In a CPU cooler, a 60 mm fan of about 80 g stands on the base in front of a block of fins. This part holds the fan and leads its air to the fins. Datum is the fan's axis where it meets the outlet face, 30 mm above the base's deck. The fan's holes lie on a 50 mm square, and M3 screws come through them from the fan's side. Its bore is 57 mm. The fins begin 4.5 mm behind the outlet face, are 76.8 mm wide and reach from the deck to 60 mm above it. They are thin and mustn't be pressed. The deck has M3 tapped holes 35 mm to each side and 5 mm in front of the outlet face, reached from above. The server's cover is 67 mm above the deck. 50,000 a year.

One piece of 1 mm DC01 steel does both jobs. A plate lies on the fan's outlet face, with an opening 57 mm wide and 53 mm high. Side wings bend back by 25 degrees and reach 38.1 mm from the axis, nearly the fins' full half-width. A flap closes the top.

Each wing ends in a foot that turns forward beside the fan to the tapped hole. The foot's slot allows 1 mm of travel, so the bracket can be set with a 0.4 mm gap to the fins.

The sheet alone would hold only two M3 threads, so collars are drawn to a total length of 2.1 mm and tapped. A progressive die makes everything with one inside bend radius, 0.8 mm, and relief notches where bends meet. Black paint protects the steel.

The model, in CadQuery:

```python
"""Fan bracket. The plate lies on the fan; wings and top flap lead the air to the fins, and each wing stands on a foot."""

import cadquery as cq

FOOT_X, FOOT_Y = 35, -23
M3 = 3
M3_CLEAR = 3.4
FIN_FRONT = -13.5
FAN = 60
FAN_HOLES = 50
FAN_Y = -18
SHEET, BEND_R, EDGE_R, BRACKET_GAP, SEAM = 1, 0.8, 0.6, 0.4, 0.2
BEND_OUT = SHEET + BEND_R
PLATE_X, PLATE_Y, TOP_X = 31, 28.5, 29.5
RELIEF = 1.2  # notches where the bends meet
PLENUM = FIN_FRONT - FAN_Y - BRACKET_GAP
WING_ANGLE, WING_L, WING_LOW = 25, 7, FAN / 2 - BEND_OUT
FOOT_W, FOOT_END = 7, 4
FOOT_SLOT = 1  # slots in the feet set the gap to the fins
COLLAR_H = 1.1  # tapped collars for the fan's screws
OPENING_W, OPENING_H, OPENING_R = 57, 53, 22


def outline(corners):
    """A face from corners (x, y) or (x, y, radius)."""
    sketch = cq.Sketch().polygon([c[:2] for c in [*corners, corners[0]]])
    for x, y, r in (c for c in corners if len(c) == 3):
        sketch = sketch.vertices(cq.selectors.NearestToPointSelector((x, y, 0))).fillet(r).reset()
    return sketch


TOP_BEND, WING_BEND, FOOT_BEND = ((0, PLATE_Y), 0, 90), ((PLATE_X, 0), -90, WING_ANGLE), ((WING_LOW, 0), -90, -90)


def hinge_z(angle):
    return BEND_OUT if angle > 0 else -BEND_R


def bent(bends):
    """Where the flap beyond these bends lies."""
    place = cq.Location()
    for at, way, angle in bends:
        z = hinge_z(angle)
        place = (
            place
            * cq.Location((*at, z), (0, 0, 1), way)
            * cq.Location((0, 0, 0), (1, 0, 0), angle)
            * cq.Location((0, 0, -z))
        )
    return place


def on_foot(x, y):
    """A point of the deck, as it lies on the bracket's foot."""
    point = bent([WING_BEND, FOOT_BEND]).inverse * cq.Location((x, -FAN / 2, y - FAN_Y))
    return point.toTuple()[0][:2]


def bracket_half():
    """One half of the plate's outline, from the bottom up, and its top flap, wing and foot: their bends and their corners, from root to root."""
    bottom, low, high, notch = BRACKET_GAP - FAN / 2, WING_LOW - RELIEF, PLATE_Y + BEND_R - SEAM, PLATE_Y - SHEET / 2
    top = PLENUM - BEND_OUT
    tip_x, _, tip_z = (bent([WING_BEND]) * cq.Location((0, WING_L, 0))).toTuple()[0]
    plate = [(TOP_X, bottom, EDGE_R), (TOP_X, -low, EDGE_R), (PLATE_X, -low),
             (PLATE_X, high), (TOP_X + RELIEF, high), (TOP_X + RELIEF, notch, SHEET / 2), (TOP_X, notch, 0.4), (TOP_X, PLATE_Y)]
    flap = [(TOP_X, 0), ((TOP_X + tip_x) / 2, 0), (tip_x, tip_z - BEND_OUT), (tip_x, top, EDGE_R), (0, top), (0, 0)]
    wing = [(low, 0), (low, RELIEF, 0.5), (WING_LOW, RELIEF), (WING_LOW, WING_L), (-high, WING_L, EDGE_R), (-high, 0)]
    foot = [(-RELIEF, 0), *[(*on_foot(FOOT_X + s * FOOT_W / 2, FOOT_Y - FOOT_END), FOOT_W / 2 - 0.5) for s in (-1, 1)], (-WING_L, 0)]
    return plate, [([TOP_BEND], flap), ([WING_BEND], wing), ([WING_BEND, FOOT_BEND], foot)]


FOOT_HOLE = on_foot(FOOT_X, FOOT_Y)

plate, flaps = bracket_half()
opening = (
    cq.Workplane("XY")
    .box(OPENING_W, OPENING_H, SHEET, centered=(True, True, False))
    .edges("|Z")
    .fillet(OPENING_R)
)
bracket = (
    cq.Workplane("XY")
    .placeSketch(outline([(0, plate[0][1]), *plate, (0, PLATE_Y)]))
    .extrude(SHEET)
    .cut(opening)
)
for bends, corners in flaps:
    angle, start, end = bends[-1][2], corners[0][0], corners[-1][0]
    bend = (
        cq.Workplane("XZ")
        .moveTo((start + end) / 2, SHEET / 2)
        .rect(abs(end - start), SHEET)
        .revolve(abs(angle), (0, hinge_z(angle)), (-angle, hinge_z(angle)))
    )
    flap = cq.Workplane("XY").placeSketch(outline(corners)).extrude(SHEET)
    place = bent(bends)
    bracket = bracket.union(bend.val().moved(place)).union(flap.val().moved(place))

foot_slot = (
    cq.Workplane(cq.Plane(bent([WING_BEND, FOOT_BEND])))
    .pushPoints([FOOT_HOLE])
    .slot2D(FOOT_SLOT + M3_CLEAR, M3_CLEAR, 90 - WING_ANGLE)
    .extrude(SHEET)
)
bracket = bracket.cut(foot_slot).mirror("YZ", union=True)

collars = (
    cq.Workplane("XY")
    .rarray(FAN_HOLES, FAN_HOLES, 2, 2)
    .circle((M3 + SHEET) / 2)
    .extrude(SHEET + COLLAR_H)
)
holes = (
    cq.Workplane("XY")
    .rarray(FAN_HOLES, FAN_HOLES, 2, 2)
    .circle(M3 / 2)
    .extrude(SHEET + COLLAR_H)
)

result = bracket.union(collars).cut(holes)
```
